- Clamps a flared 3/8 in tube on a valve port, leak-tight at 7 bar, turned by hand with up to 0.9 N m.
- Distances back from the tip of the port's nose:
  - nose Ø10.4 mm, with a 45° taper to Ø8.8 mm over its last 0.8 mm;
  - thread 5/8-20 UN from 10 to 25.5 mm;
  - a Ø18.4 mm collar at 27.8 mm.
- Tube Ø9.53 mm; flared over the nose it is about Ø12.6 mm, with a 45° shoulder about 1.3 mm thick at the tip.
- The nut is slid on the tube before flaring.
- A panel lies 13.5 mm to one side of the port axis.
- Acid fumes outside; no metal.
- 20,000 a year, two per valve.

The joint seals where the flare is squeezed on the nose's taper, so the nut's main face is an inner 45° cone parallel to it. The cone runs from 14.2 mm down to the tube hole, and its inner edge is rounded by 0.4 mm so as not to cut the tube.

- **Clearances:** the 14.2 mm room passes the 12.6 mm flare, and the 9.9 mm hole slides over the tube.
- **Thread:** 15.5 mm deep. With the flare clamped, about 11 mm engages, nearly nine turns.
- **Load:** 0.9 N m gives an estimated 250 N of clamp; it lands on the nose's taper alone, 24 mm² seen end-on, and squeezes the flare there at about 10 MPa, against 0.7 MPa to be sealed.
- **Grip:** eight ribs, 0.9 mm high, on a 21.2 mm barrel. They reach 11.5 mm from the axis, 2 mm short of the panel.
- **Process:** PFA, moulded on an unscrewing core. The ribs run along the draw, and their lower ends keep the nut from turning as the core backs out.

The model, in CadQuery:

```python
"""Tube nut. Z runs toward the tube from the nut's open end, which lies about 21 mm back from the nose's tip when clamped."""

from math import atan2, cos, pi, radians, sin, sqrt, tan
import cadquery as cq

DRAFT = 0.6
SLOPE = tan(radians(DRAFT))
PORT_D = 15.875
LEAD_IN = 0.6
RIB_FROM, RIB_RAMP, RIB_EDGE, RIM_EDGE = 1, 1.8, 0.5, 0.8
RIB_CREST = RIB_FROM + RIB_RAMP  # the widest line, drafted both ways from here
TUBE_NUT_D = 21.2
TUBE_NUT_H = 26
TUBE_NUT_EDGE = 2.5
TUBE_NUT_RIBS = (8, 4.6, 0.9, 22.5)
TUBE_NUT_THREAD = 15.5
FLARE_ROOM_D, SHOULDER_TO, SHOULDER_EDGE, TUBE_HOLE_D = 14.2, 22.6, 0.4, 9.9
SHOULDER_FROM = SHOULDER_TO - (FLARE_ROOM_D - TUBE_HOLE_D) / 2  # parallel to the nose's tip


def revolved(*points):
    """A solid of revolution about Z through (radius, z) points."""
    return cq.Workplane("XZ").polyline(points).close().revolve(360, (0, 0, 0), (0, 1, 0))


def rib_section(z, inner, outer, half):
    """A rib's outline at height z, with its two outer corners rounded."""
    y = half - RIB_EDGE
    x = sqrt((outer - RIB_EDGE) ** 2 - y**2)  # (x, y) is the centre of the rounding
    angle = atan2(y, x)
    middle = (angle + pi / 2) / 2
    mx, my = x + RIB_EDGE * cos(middle), y + RIB_EDGE * sin(middle)
    tx, ty = outer * cos(angle), outer * sin(angle)
    return (
        cq.Workplane("XY", origin=(0, 0, z))
        .moveTo(inner, -half)
        .lineTo(x, -half)
        .threePointArc((mx, -my), (tx, -ty))
        .threePointArc((outer, 0), (tx, ty))
        .threePointArc((mx, my), (x, half))
        .lineTo(inner, half)
        .close()
        .val()
    )


def ribbed_cap(d, height, edge, ribs):
    """The outside of a hand nut."""
    count, width, rise, end = ribs
    r, crest = d / 2, d / 2 + rise
    # Round-edged, and sloping into the barrel at both ends
    sections = []
    for z, top in ((RIB_FROM, r - RIB_EDGE), (RIB_CREST, crest), (end - RIB_RAMP, crest), (end, r - RIB_EDGE)):
        draft = abs(z - RIB_CREST) * SLOPE
        sections.append(rib_section(z, r - width / 2, top - draft, width / 2 - draft))
    rib = cq.Workplane(obj=cq.Solid.makeLoft(sections, True))

    cap = (
        revolved((0, 0), (r - RIB_CREST * SLOPE, 0), (r, RIB_CREST), (r - height * SLOPE, height), (0, height))
        .edges(">Z").fillet(edge)
        .edges("<Z").fillet(RIM_EDGE)
    )
    for i in range(count):
        cap = cap.union(rib.rotate((0, 0, 0), (0, 0, 1), i * 360 / count))
    return cap


nut = ribbed_cap(TUBE_NUT_D, TUBE_NUT_H, TUBE_NUT_EDGE, TUBE_NUT_RIBS)
# Thread, room for the flare, the cone that clamps it, and tube hole
nut = nut.cut(revolved(
    (0, 0), (PORT_D / 2 + LEAD_IN, 0), (PORT_D / 2, LEAD_IN), (PORT_D / 2, TUBE_NUT_THREAD),
    (FLARE_ROOM_D / 2 + (SHOULDER_FROM - TUBE_NUT_THREAD) * SLOPE, TUBE_NUT_THREAD),
    (FLARE_ROOM_D / 2, SHOULDER_FROM), (TUBE_HOLE_D / 2, SHOULDER_TO),
    (TUBE_HOLE_D / 2 - (TUBE_NUT_H - SHOULDER_TO) * SLOPE, TUBE_NUT_H), (0, TUBE_NUT_H)))
nut = nut.edges("%CIRCLE").filter(lambda e: abs(e.Center().z - SHOULDER_TO) < 0.01).fillet(SHOULDER_EDGE)

result = nut
```
